Four outlets in one insulating body, for a rack power strip; 120,000 a year.

Datum: middle of the window, on the housing's face; z outward.

- Window 106.5 × 39 in 1.8 sheet, corners R9 at -x and R6 at +x. A label limits the front to |y| = 21.3.
- C13 outlets at x = -40.25 and 11.75; outlets for C14 or C20 at -14.25 and 37.75.
- Skirts: C14 30 across y; C20 34.5, at most 35 × 27. Both are to be gripped lightly by this body, the C14 only in the C13 outlets. In the others it must be keyed by its bevelled corners.
- Separate cores, within 23 × 15.8, are welded in with faces at z = 4. Those for C14 or C20 have two round ribs beyond this, 1.7 in diameter, which run down to the foot and grip a C14 from inside: 2.3 from the outlet's middle toward -x, they reach y = ±12.25.
- Three rails 5.6 wide, 89 long, at y = -7, 0 and 7, lie against the back at z = -16; their contacts pass into the cores.
- A rear cover takes 2.9 tapping screws at (±42, ±13.4), z = -24.
- 60 N either way.

This shape needs insulation, some spring and detail from four directions, so it is injection moulded in PC V0 with two side slides.

A 110 × 42 flange, 4 high, bears on the sheet. The wells are 18.5 deep, 22.5 × 31 and 27.5 × 35.6 at the mouth, with 1 mm between neighbours.

To grip a skirt, two windows in each end wall leave a strap 7.5 high, and a 1.5 slit parts it into two fingers. Ribs on them stand 29.4 apart in the C13 wells and 33.6 in the others, so a skirt bends them about 0.3 and 0.45. The force needs trying with real cords.

Two posts, 6 high, in each larger well key a C14 and stand inside a C20's skirt. Recesses 0.7 deep locate the cores.

Behind, barriers 1 thick and 3 high part the rails, and four bosses 8 high take the screws.

The part in FreeCAD (millimetres):

```python
"""Outlet module."""

import FreeCAD as App
import Part
from FreeCAD import Vector
from math import copysign, cos, radians, sqrt, tan

MODULE_L = 110
MODULE_W = 42
MODULE_H = 4
SKIN, THIN, DRAFT, WELL_DEPTH = 1.5, 1, 0.5, 18.5
CEILING, FLOOR = MODULE_H - SKIN, MODULE_H - WELL_DEPTH
UNDER = FLOOR - SKIN
C13_CORE, C13_WELL = (15.8, 23, 4.6, 3), (22.5, 31, 7, 5)  # IEC 60320 C13: along, across, bevel, radius
COMBI_WELL = (27.5, 35.6, 5)  # takes the skirt of an IEC 60320 C14, or of a C20 up to 27 x 35
POST, POST_AT, POST_H = (4.2, SKIN, 0.5), (8.3, 12.3), 6
OUTLET_PITCH = 26
FIRST_OUTLET = -(3 * OUTLET_PITCH + (COMBI_WELL[0] - C13_WELL[0]) / 2) / 2
C13_X = (FIRST_OUTLET, FIRST_OUTLET + 2 * OUTLET_PITCH)
COMBI_X = tuple(x + OUTLET_PITCH for x in C13_X)
C13_AT, COMBI_AT = [(x, 0) for x in C13_X], [(x, 0) for x in COMBI_X]
LOBE_L, LOBE_W, LOBE_R = 11.2, 10, 2.2
POLE_PITCH = 7
C14_BLADES = ((-2, POLE_PITCH), (2, 0), (-2, -POLE_PITCH))  # IEC 60320 C14: 14 apart, earth 4 off
POCKET_W, LOBE_WALL = POLE_PITCH - THIN, 1.05
SEAT, SEAT_PLAY = FLOOR - 0.7, 0.1  # each core is welded into a recess in its well's floor
STRAP_TOP, STRAP_FOOT, STRAP_R, RIB_R = -3, -10.5, 1.5, 0.85
SLIT_W, RIB_OFF = 1.5, 2  # a rib stands this far to each side of the slit's middle
C13_WINDOW, COMBI_WINDOW = (-9, 7.5, 12), (-10, 10, 16)  # from and to along the module, and where they begin across it
C13_STRAP = C13_WELL[1] / 2 + THIN
C13_RIB, C20_RIB = (-0.5, 14.7), (0, 16.8)  # the slit's x and the ribs' crest: a C14 skirt of 30 and a C20 skirt of 34.5 bend the fingers 0.3 and 0.45
LOBE_RIBS = [(-2.3, side * (12.25 - RIB_R)) for side in (1, -1)]  # on the combination core, 0.1 tight in the 24.25 recess of an IEC 60320 C14
RAIL_L = 89
BARRIER_H, BOSS_D, BOSS_H, BOSS_HOLE = 3, 6, 8, 2.4
BOSSES = [(x, y) for x in (-42, 42) for y in (-13.4, 13.4)]
UP = Vector(0, 0, 1)


def rounded(corners, z=0, grow=0):
    """A wire at height z through counterclockwise (x, y, radius) corners, offset outward by grow."""
    points = [Vector(x, y, z) for x, y, _ in corners]
    stops = []
    for i, (_, _, r) in enumerate(corners):
        point = points[i]
        before = (point - points[i - 1]).normalize()
        after = (points[(i + 1) % len(points)] - point).normalize()
        out_before, out_after = before.cross(UP), after.cross(UP)
        out = (out_before + out_after).normalize()
        half_turn = before.getAngle(after) / 2
        convex = copysign(1, before.cross(after).z)
        start = point - before * (r * tan(half_turn)) + out_before * grow
        middle = point + out * (grow - convex * r * (1 / cos(half_turn) - 1))
        end = point + after * (r * tan(half_turn)) + out_after * grow
        stops.append((start, middle, end, r))
    edges = []
    for i, (start, middle, end, r) in enumerate(stops):
        if r:
            edges.append(Part.Arc(start, middle, end).toShape())
        edges.append(Part.LineSegment(end, stops[(i + 1) % len(stops)][0]).toShape())
    return Part.Wire(edges)


def symmetric(half):
    """These corners on the +y side, left to right, and their mirror images."""
    return [(x, -y, r) for x, y, r in half] + half[::-1]


def placed(part, places):
    """Copies of a part at these points."""
    return [part.translated(Vector(*place)) for place in places]


def drafted(outline, z0, z1, places=((0, 0),), angle=DRAFT, r=0):
    """Prisms of an outline at these places, full size at z0, narrowing toward z1 and rounded there by r."""
    grow = -abs(z1 - z0) * tan(radians(angle))
    prism = Part.makeLoft([rounded(outline, z0), rounded(outline, z1, grow)], True, True)
    if r:
        prism = prism.makeFillet(r, [e for e in prism.Edges if all(abs(v.Z - z1) < 1e-5 for v in e.Vertexes)])
    return placed(prism, places)


def oblong(along, across, r=0, grow=0):
    return symmetric([(side * (along / 2 + grow), across / 2 + grow, r + grow) for side in (-1, 1)])


def c13_outline(along, across, bevel, r, grow=0):
    """Two corners round, and the two by the earth pole bevelled."""
    x, y, cut = along / 2 + grow, across / 2 + grow, bevel + grow * (2 - sqrt(2))
    return symmetric([(-x, y, r + grow), (x - cut, y, r / 2 + grow), (x, y - cut, r / 2 + grow)])


def trefoil(grow=0):
    """A lobe round each pole, within the C13 outline."""
    x, y, r, hollow = C13_CORE[0] / 2 + grow, C13_CORE[1] / 2 + grow, LOBE_R + grow, 1 - grow
    step, notch, nose = LOBE_L - x + 2 * grow, y - LOBE_W - 2 * grow, LOBE_W / 2 + grow
    return symmetric([(-step, notch, hollow), (-x, notch, r), (-x, y, r), (step, y, r), (step, nose, hollow), (x, nose, r)])


def at_poles(outlets, blades):
    return [(x + u, v) for x in outlets for u, v in blades]


def c13_pockets():
    """The outlines of the contacts' pockets. Those of line and neutral follow the core's."""
    x, y, cut = C13_CORE[0] / 2 - SKIN, POCKET_W / 2, C13_CORE[2] - 1
    corners = [(-x, -y, 0.8), (x, -y, 0.8), (x, y - cut, 0.8), (x - cut, y, 0.8), (-x, y, 1.5)]
    return [oblong(2 * x, POCKET_W, 0.8), *[[(u, side * (v + POLE_PITCH), r) for u, v, r in corners[::side]] for side in (1, -1)]]


def combi_pockets():
    pocket = oblong(LOBE_L - 2 * LOBE_WALL, POCKET_W, 0.45)
    return [[(x + copysign((C13_CORE[0] - LOBE_L) / 2, u), y + v, r) for x, y, r in pocket] for u, v in C14_BLADES]


def grip_rib(foot):
    """A round rib from z = foot, with a lead-in for the plug's skirt."""
    knee = (STRAP_TOP + STRAP_FOOT) / 2
    return turned((0, foot), (RIB_R, foot), (RIB_R - (knee - foot) / 100, knee), (0.3, STRAP_TOP), (0, STRAP_TOP))


def wells():
    """The room for the cores and the plugs' skirts. Two posts key a C14 by its bevels, and stand inside a C20."""
    post = drafted(oblong(*POST), FLOOR, FLOOR + POST_H, r=0.4)[0]
    posts = []
    for side in (1, -1):
        posts += placed(post.rotated(Vector(), UP, -45 * side), at_poles(COMBI_X, [(POST_AT[0], side * POST_AT[1])]))
    room = []
    for well, seat, places in (
        (c13_outline(*C13_WELL), c13_outline(*C13_CORE, SEAT_PLAY), C13_AT),
        (oblong(*COMBI_WELL), trefoil(SEAT_PLAY), COMBI_AT),
    ):
        room += drafted(well, MODULE_H, FLOOR, places, r=0.4)
        room += drafted(seat, SEAT, FLOOR, places, -3)
    room += drafted(oblong(2 * RIB_R, 2 * RIB_R, 0.5, SEAT_PLAY), SEAT, FLOOR, at_poles(COMBI_X, LOBE_RIBS), -3)  # the ribs keep this core out of a C13 seat
    return room[0].multiFuse(room[1:]).cut(posts)


def windows(reach=MODULE_W / 2):
    """The cuts above, below and through the straps on the +y side, out to y = reach. The C13 wells' straps are shorter, and thinned to bend as freely."""
    cuts = []
    for outlets, (x0, x1, y), (slit, _) in ((C13_AT, C13_WINDOW, C13_RIB), (COMBI_AT, COMBI_WINDOW, C20_RIB)):
        depth = reach - y
        cuts += placed(Part.makeBox(SLIT_W, depth, -FLOOR, Vector(slit - SLIT_W / 2, y, FLOOR)), outlets)
        for z0, z1, r in ((FLOOR, STRAP_FOOT, STRAP_R), (0, STRAP_TOP, 0)):
            corners = [(x0, z0, r), (x1, z0, r), (x1, z1, STRAP_R), (x0, z1, STRAP_R)][::1 if z1 > z0 else -1]
            window = Part.Face(rounded(corners)).rotated(Vector(), Vector(1, 0, 0), 90).translated(Vector(0, y, 0))
            cuts += placed(window.extrude(Vector(0, depth, 0)), outlets)
    thinning = Part.makeBox(
        C13_WINDOW[1] - C13_WINDOW[0], reach - C13_STRAP, -FLOOR, Vector(C13_WINDOW[0], C13_STRAP, FLOOR)
    )
    cuts += placed(thinning, C13_AT)
    return cuts[0].multiFuse(cuts[1:])


def turned(*profile):
    """A solid of revolution through (radius, z) points."""
    outline = Part.makePolygon([Vector(r, 0, z) for r, z in profile + profile[:1]])
    return Part.Face(outline).revolve(Vector(), UP, 360)


module = drafted(oblong(MODULE_L, MODULE_W, 2), 0, MODULE_H, angle=2, r=0.5)[0]
module = module.cut(drafted(oblong(6, MODULE_W - 2 * SKIN, 1), 0, CEILING, at_poles(C13_X, [(11.5, 0)]), 2, 0.4))  # hollow by the bevels
module = module.fuse(drafted(c13_outline(*C13_WELL, SKIN), CEILING, UNDER, C13_AT, r=0.5))
module = module.fuse(drafted(oblong(*COMBI_WELL, SKIN), CEILING, UNDER, COMBI_AT, r=0.5))
module = module.cut(wells())
side_windows = windows()
module = module.cut(side_windows)
module = module.cut(side_windows.mirror(Vector(), Vector(0, 1, 0)))

for outlets, (x, y), pockets in ((C13_X, C13_RIB, c13_pockets()), (COMBI_X, C20_RIB, combi_pockets())):
    ribs = []
    for side in (1, -1):
        rib = grip_rib(STRAP_FOOT).rotated(Vector(), UP, 90 * side)  # its seam is buried in the strap
        ribs += placed(rib, at_poles(outlets, [(x + off, side * (y + RIB_R)) for off in (-RIB_OFF, RIB_OFF)]))
    module = module.fuse(ribs)
    for pocket in pockets:  # the contacts pass the floor
        module = module.cut(drafted(pocket, UNDER, FLOOR, [(u, 0) for u in outlets]))

# Barriers between the rails, and bosses for the rear cover
barrier = Part.makeBox(RAIL_L + 8, THIN, BARRIER_H, Vector(-(RAIL_L + 8) / 2, -THIN / 2, UNDER - BARRIER_H))
barriers = placed(barrier, [(0, -POLE_PITCH / 2), (0, POLE_PITCH / 2)])
boss = turned((BOSS_HOLE / 2 - 0.07, 0), (BOSS_D / 2 + 0.1, 0), (BOSS_D / 2, -BOSS_H), (BOSS_HOLE / 2 + 0.3, -BOSS_H), (BOSS_HOLE / 2, 0.5 - BOSS_H))
module = module.fuse(barriers).fuse(placed(boss, [(x, y, UNDER) for x, y in BOSSES]))

result = module.removeSplitter()
Part.show(result)
```
